The shaft of a 5000 rpm servo motor passes 7.91 N m at peak and takes 400 N sideways at the middle of its output end, which is 16 j6 x 40 with an M5 thread; 10,000 are made a year. Behind the mounting face, in mm, it carries a 17 mm bore bearing held by a circlip at 10.5 to 22.5, two magnet cores of 20 mm bore with a 4 x 4 x 50 key at 33 to 83.8 between 3 mm balance rings, a brake hub of 17 mm bore with a 5 x 5 x 12 key at 99.5 to 111.5, and a 12 mm bore bearing at 143 to 153. An encoder hub with an 8 mm socket seats at 156, clocked by two dogs 9 mm apart and 2 mm long and clamped by an M3 screw; cores, brake and rear bearing all go on from the rear.

Bending is greatest at the front bearing: 400 N x 36.5 mm = 14.6 N m, or 30 MPa on 17 mm. Quenched and tempered 42CrMo4 takes that with ample reserve, notches included. The shaft is turned from bar, milled, and ground between centres so that all seats run true to one another.

A 23 mm collar separates the front bearing from the rotor. Behind it the diameters only step down: 20.025, 19.6, 17.025, 16, 12.01 and 7.97 mm. Each part slides freely over the seats behind its own and is pressed only along its own diameter.

The two keyways lie on opposite sides, which helps balance. Two flats, 8.95 mm apart, stand in line with them just ahead of the encoder stub, so the dogs set the encoder to the poles. Each end has a 60 degree centre for grinding, combined with its M5 or M3 thread. A shallow groove 5 mm from the mounting plane gives the grinding wheel its run-out.

CAD program (CadQuery, mm):

```python
"""Shaft."""

import math
import cadquery as cq

PITCH = {2: 0.4, 3: 0.5, 4: 0.7, 5: 0.8}
STACK_Z = -33
MAGNET_L = 25.4
CORE_BORE = 20
CORE_L = 2 * MAGNET_L
CORE_Z = STACK_Z - CORE_L
PRESS_FIT, BEARING_FIT = 0.025, 0.01
BALANCE_T = 3
CORE_KEY = (4, 50, 2.5, 1.6)
HUB_KEY = (5, 12, 3, 2.1)
FRONT_BEARING = (17, 40, 12, 24.4)
REAR_BEARING = (12, 32, 10, 18.4)
FRONT_BEARING_Z, REAR_BEARING_Z = -22.5, -153
CIRCLIP_Z = FRONT_BEARING_Z + FRONT_BEARING[2]
SHAFT_CLIP = (16.2, 1.1, 1)
HUB_Z, HUB_L, HUB_BORE = -111.5, 12, 17
DOG_L, DOG_GAP, DOG_PLAY = 2, 9, 0.05  # two dogs on the hub straddle two flats on the shaft
SHAFT_D, SHAFT_L, SHAFT_TAP, SHAFT_MARK_Z = 16, 40, 12.5, 5
SHAFT_EDGE = (0.8, 0.4)  # chamfers of the end and of the shoulders
STUB_D, STUB_Z, SHAFT_END_Z, STUB_TAP = 8, -156, -166, 9
SHAFT_STEPS = [  # diameter, the station where it ends
    (SHAFT_D, 0),
    (FRONT_BEARING[0] + BEARING_FIT, FRONT_BEARING_Z),
    (23, STACK_Z + BALANCE_T),
    (CORE_BORE + PRESS_FIT, CORE_Z - BALANCE_T - 1),
    (19.6, HUB_Z + HUB_L),
    (HUB_BORE + PRESS_FIT, HUB_Z - 3),
    (16, REAR_BEARING_Z + REAR_BEARING[2]),
    (REAR_BEARING[0] + BEARING_FIT, STUB_Z),
    (STUB_D - 0.03, SHAFT_END_Z),
]
CORE_KEY_Z, HUB_KEY_Z = CORE_Z + CORE_L / 2, HUB_Z + HUB_L / 2 - 1


def lean(depth, angle):
    return depth * math.tan(math.radians(angle))


def turned(points):
    """Half a section as (radius, z), revolved about Z."""
    return cq.Workplane("XZ").polyline(points).close().revolve(360, (0, 0, 0), (0, 1, 0))


def drill_depth(size, depth):
    return depth + 2 * PITCH[size]


def tapped_hole(size, depth):
    """A blind tapped hole down from z = 0, with its centre, its core hole and the drill's point."""
    core, deep = (size - PITCH[size]) / 2, drill_depth(size, depth)
    mouth = CENTRE_D[size] / 2
    return turned([
        (0, 0),
        (mouth, 0),
        (size / 2, -lean(mouth - size / 2, 60)),
        (size / 2, -depth),
        (core, -depth),
        (core, -deep),
        (0, -deep - lean(core, 20)),
    ])


def shaft_profile():
    """From the shaft end to the encoder stub; each seat has a lead-in on the side that its part comes from."""
    points = [(SHAFT_D / 2 - SHAFT_EDGE[0], SHAFT_L), (SHAFT_D / 2, SHAFT_L - SHAFT_EDGE[0])]
    for (size, z), (following, _) in zip(SHAFT_STEPS, [*SHAFT_STEPS[1:], (0, 0)]):
        low, high = sorted((size / 2, following / 2))
        edge, way = high - low if high - low < 0.6 else SHAFT_EDGE[1], 1 if following > size else -1
        step = [(low, z), (high - edge, z), (high, z - way * edge)][::way]
        points += [p for k, p in enumerate(step) if p[0] and (k == 0 or math.dist(p, step[k - 1]) > 0.01)]
    return points


SHAFT_GROOVES = [(SHAFT_CLIP[0], CIRCLIP_Z + SHAFT_CLIP[2] - SHAFT_CLIP[1], SHAFT_CLIP[1]), (SHAFT_D - 0.3, SHAFT_MARK_Z - 0.25, 0.5)]  # diameter, station, width: circlip, run-out of the ground end
KEYWAYS = [(1, CORE_KEY, CORE_BORE, CORE_KEY_Z), (-1, HUB_KEY, HUB_BORE, HUB_KEY_Z)]  # side, key, seat, station
FLAT_X, FLAT_Z = (DOG_GAP - DOG_PLAY) / 2, STUB_Z + DOG_L + 0.3
CENTRE_D = {5: 8, 3: 4.4}  # mouths of the 60 degree centres by thread; M5 is close to DIN 332 D, M3 is smaller than its 5.3

shaft = turned([(0, SHAFT_L), *shaft_profile(), (0, SHAFT_END_Z)])

for size, z, width in SHAFT_GROOVES:
    shaft = shaft.cut(cq.Workplane("XY", origin=(0, 0, z)).circle(SHAFT_D).circle(size / 2).extrude(width))

for side, (width, length, depth, _), seat, z in KEYWAYS:
    keyway = (
        cq.Workplane("YZ", origin=(side * (seat / 2 - depth), 0, z))
        .slot2D(length, width, 90)
        .extrude(side * (depth + 1))
    )
    shaft = shaft.cut(keyway)

# flats in line with the keyways, which clock the encoder to the poles
flats = (
    cq.Workplane("XY", origin=(0, 0, STUB_Z))
    .rarray(2 * FLAT_X + STUB_D, 1, 2, 1)
    .rect(STUB_D, SHAFT_D)
    .extrude(FLAT_Z - STUB_Z)
)
shaft = shaft.cut(flats)

shaft = shaft.cut(tapped_hole(5, SHAFT_TAP).translate((0, 0, SHAFT_L)))
shaft = shaft.cut(tapped_hole(3, STUB_TAP).rotate((0, 0, 0), (1, 0, 0), 180).translate((0, 0, SHAFT_END_Z)))

result = shaft
```
